- Job: carries one robot arm on a table whose 18 mm hollow planking can't take the arm's moment.
- Datum: centre of the top face.
- Above: the arm's foot, Ø149. Four M8 x 30 screws at 45° on a 132 mm circle, with 18 mm of foot under their heads. Two 8 x 16 mm dowels at x = ±60, standing 8 mm proud.
- Below: two beams under the planking, reached by M8 x 50 screws at x = ±88, y = ±67.5. The beams are hollow, and their threads begin 14.5 mm below their top.
- Load: 284 N m of tilting in a sudden stop.
- Parts and sleeves slide over the table, so nothing outside the foot may stand up.
- Indoors, wiped down. 600 a year.

The plate turns one screw pattern into another and spreads the moment into both beams. The arm turns, so a stop can tilt it to any side. At worst it tilts straight away from one foot screw, which then pulls 284/(2 x 0.066) = 2,150 N; a beam screw pulls up to 284/4 x √(1/0.0675² + 1/0.088²) = 1,330 N.

It is milled from 6061 plate, 216 x 210 mm, so about 13 mm of metal remains outside the beam screws' heads. The thickness is 15 mm: the foot screws reach 12 mm in, 1.5 diameters of thread, without touching the planking. The beam screws sit in 10 mm counterbores, 2 mm below the surface. That leaves 5 mm under their heads, which the stop loads to about 6.5 MPa in shear, and brings 12.5 mm of screw into the beams' threads. The dowel holes are 8 mm deep and blind, so the pins can't sink. The corners are rounded to 8 mm. The top edge, 15 mm above the planking, has a 1 mm chamfer all round: left sharp, it would catch sleeves and cut a hand that wipes along it.

The part in OpenSCAD (millimetres):

```openscad
// Mounting plate.

$fn = 96;

FOOT_BOLT_R = 66;
FOOT_BOLTS = [45, 135, 225, 315];
FOOT_PINS = [0, 180];
FOOT_PIN_R = 60;
SLOT_PITCH = 45;

MOUNT_X = 216;
MOUNT_Y = 210;
MOUNT_T = 15;
MOUNT_R = 8;
MOUNT_EDGE = 1;
MOUNT_SEAT = 10;
MOUNT_PIN = 8;
MOUNT_BOLTS = [for (x = [-88, 88], y = [-1.5, 1.5]) [x, y * SLOT_PITCH]];

CLEAR = 9;
HEAD_ROOM = 14;
FOOT_HOLE_R = 4;

eps = 0.1;

function polar(r, angle) = [r * cos(angle), r * sin(angle)];

// A counterbored hole down from z = 0; the head sits at -seat.
module bored(seat, depth) {
    translate([0, 0, -seat])
        cylinder(d = HEAD_ROOM, h = seat + eps);
    translate([0, 0, -depth - eps])
        cylinder(d = CLEAR, h = depth + 2 * eps);
}

module hole(r, depth) {
    translate([0, 0, -depth])
        cylinder(r = r, h = depth + eps);
}

module mount_body() {
    hull()
        for (x = [-1, 1], y = [-1, 1])
            translate([x * (MOUNT_X / 2 - MOUNT_R), y * (MOUNT_Y / 2 - MOUNT_R), -MOUNT_T]) {
                cylinder(r = MOUNT_R, h = MOUNT_T - MOUNT_EDGE);
                // sleeves and hands pass over the top edge
                translate([0, 0, MOUNT_T - MOUNT_EDGE])
                    cylinder(r1 = MOUNT_R, r2 = MOUNT_R - MOUNT_EDGE, h = MOUNT_EDGE);
            }
}

difference() {
    mount_body();
    for (p = MOUNT_BOLTS)
        translate(p) bored(MOUNT_SEAT, MOUNT_T);
    for (a = FOOT_BOLTS)
        translate(polar(FOOT_BOLT_R, a)) hole(FOOT_HOLE_R, MOUNT_T + eps);
    for (a = FOOT_PINS)
        translate(polar(FOOT_PIN_R, a)) hole(FOOT_HOLE_R, MOUNT_PIN);
}
```
